This part carries the platform of a tube shaker round a 2 mm circle at up to 1,500 rpm without turning. From below it takes four 22 x 7 mm ball bearings: one at its centre for the drive pin, whose screw ends 3.7 mm above the bearing, and three at 53 mm radius (90, 210 and 330°) for cranks, which press up with as much as 67 N each and must not bind when this part is 50 K warmer than the frame. Some 1,000 a year are needed, each with a finned heat sink on top, 126 x 90 mm, held by M4 screws at (±30, ±50.5) mm, whose fins end 1 mm above its feet and need closing from below as an air duct; two 50 N springs, 10 mm in diameter, that pull down on 3 x 16 mm cross pins at (±52, 0); access for a 3 mm key to screws below at 46 mm radius (30, 150 and 270°); and fans 65.8 mm to the right of the circle's centre.

Everything here swings, so weight matters: milled aluminium comes to 0.38 kg. Steel would add 0.7 kg, and 0.7 x 0.001 m x (157 rad/s)² = 17 N of rotating force.

When 50 K warmer, the crank bearings move outward by 53 x 23 x 10⁻⁶ x 50 = 0.06 mm. Their seats are therefore 22.2 mm wide, with a groove for an O-ring, and let each bearing float 0.1 mm every way. The centre seat is a close 22.03 mm. All four are bored in one set-up, which keeps their spacing true.

The thickness of 11 mm is the 7 mm bearing plus the drive pin's 3.7 mm of screw, so nothing touches the fins. The plate is as long as the sink and wider than its duct, which it closes. At x = 63 mm it passes the fans by 1.8 mm.

The key holes are 6 mm: a 3 mm key is 1.7 mm from centre to corner, and 1 mm of throw still fits. Counterbores 4.5 mm deep sink the spring pins below the top.

The model, in build123d:

```python
"""Carrier."""

import math
from build123d import *

IDLER_R = 53
POST_R = 46
BEARING_W = 7
SEAT_D = 22.03
RELIEF_D = 19
FLOAT_D = 22.2
SEAT_GROOVE = (24.5, 2)
SPRING_X = 52
SPRING_HOLE = 11
ANCHOR_L = 16
ANCHOR_SINK = 4.5
CARRIER_T, CARRIER_BOSS, CARRIER_EAR, KEY_HOLE = 11, 30, 14, 6
SINK_L = 126
SINK_W = 90
SINK_HOLES = (60, 101)


def polar(radius, degrees):
    return radius * math.cos(math.radians(degrees)), radius * math.sin(math.radians(degrees))


def corners(pitch):
    return [(i * pitch[0] / 2, j * pitch[1] / 2) for i in (-1, 1) for j in (-1, 1)]


IDLERS = [polar(IDLER_R, angle) for angle in (90, 210, 330)]
POSTS = [polar(POST_R, angle) for angle in (30, 150, 270)]
SPRINGS = [(-SPRING_X, 0), (SPRING_X, 0)]


def carrier_outline():
    """It covers the sink's fins from below, so that they form a tunnel."""
    (x, y), ear, boss = corners(SINK_HOLES)[-1], CARRIER_EAR / 2, CARRIER_BOSS / 2
    half = [(x + ear - 2, -y - ear), (SINK_L / 2, -SINK_W / 2 - 2), (SINK_L / 2, SINK_W / 2 + 2), (boss, IDLER_R + boss)]
    return half + [(-u, v) for u, v in reversed(half)]


with BuildPart() as carrier:
    with BuildSketch():
        Polygon(*carrier_outline(), align=None)
        fillet(vertices(), CARRIER_EAR / 2)
    extrude(amount=CARRIER_T)
    for places, d in (([(0, 0)], SEAT_D), (IDLERS, FLOAT_D)):  # seats of 608 bearings
        with Locations([Location((x, y, 0), (180, 0, 0)) for x, y in places]):
            CounterBoreHole(RELIEF_D / 2, d / 2, BEARING_W)
    with Locations([(x, y, BEARING_W / 2) for x, y in IDLERS]):
        Cylinder(SEAT_GROOVE[0] / 2, SEAT_GROOVE[1], mode=Mode.SUBTRACT)
    with Locations([(x, y, CARRIER_T) for x, y in SPRINGS]):
        CounterBoreHole(SPRING_HOLE / 2, ANCHOR_L / 2 + 0.5, ANCHOR_SINK)
    with Locations(corners(SINK_HOLES)):
        Hole(2)
    with Locations(POSTS):  # the screws below are tightened through these, once the drive pin and the three cranks turn freely
        Hole(KEY_HOLE / 2)

result = carrier.part
```
